A show robot's cowl is built from flat coloured facets on printed ribs, and this one is the red blade that points forward on the left. Seen from the rib, with its front point as zero, its corners lie at (0, 0), (154, 0), (174, 39) and (155, 54) mm. Other facets meet it along its long lower edge and its short rear edge. The rib has two 3 mm pegs, 1.8 mm high, at (81, 10.5) and (151, 28.5) mm, to place it while adhesive cures. No peg may show outside. It carries only its own weight and the brush of passing legs, indoors. We build 100 robots a year, one blade in each.

Flat, coloured and a hundred a year: this is a laser cut from 3 mm red ABS sheet, with no tool to pay for. ABS also bonds readily.

The outline is drawn in by 0.2 mm on every side, so two facets that meet leave 0.4 mm between their backs instead of riding on each other. All corners are rounded to 1.5 mm. The front point is only about 19° wide, so rounding and inset bring it back by some 9 mm, and a passing leg meets a blunt end.

Two 3.3 mm holes are milled 2 mm deep in the back, with a 3 mm end mill that leaves a flat floor. A twist drill won't do: its 118° point runs 1 mm ahead of the full diameter, and would mark or pierce the red face. They take the 1.8 mm pegs without bottoming and leave 1 mm of sheet in front, so nothing shows. The 0.3 mm of play lets the blade be nudged in line before the adhesive sets.

The part in CadQuery (millimetres):

```python
"""Left cowl fang."""

import cadquery as cq

DOWEL_HOLE = 3.3
DOWEL_SEAT = 2
FACET_T = 3
FANG_TIP = (16, -126, 4)
CHEEK_KNEE = (110, -5, 20)
FANG_ROOT = (94, 34, 8)
FANG = [FANG_TIP, CHEEK_KNEE, FANG_ROOT], [FANG_TIP, CHEEK_KNEE, FANG_ROOT, (72, 28)], [(58, -56), (88, 10)]


def facet_plane(facet):
    a, b, c = (cq.Vector(*p) for p in facet[0])
    normal = (b - a).cross(c - a)
    return cq.Plane(a, b - a, normal if normal.z > 0 else -normal)


def on_facet(facet, points):
    plane = facet_plane(facet)
    o, n = plane.origin, plane.zDir
    local = []
    for x, y in (p[:2] for p in points):
        z = o.z - (n.x * (x - o.x) + n.y * (y - o.y)) / n.z
        local.append(plane.toLocalCoords(cq.Vector(x, y, z)).toTuple()[:2])
    return local


def make_left_facet(corners, pegs, depth=DOWEL_SEAT):
    """Two holes in its back set it on its rib while the glue cures"""
    return (
        cq.Workplane("XY")
        .polyline(corners)
        .close()
        .offset2D(-0.2, "intersection")
        .extrude(-FACET_T)
        .edges("|Z")
        .fillet(1.5)
        .faces(">Z")
        .workplane(origin=(0, 0, 0))
        .pushPoints(pegs)
        .hole(DOWEL_HOLE, depth)
    )


left = make_left_facet(on_facet(FANG, FANG[1]), on_facet(FANG, FANG[2]))

result = left
```
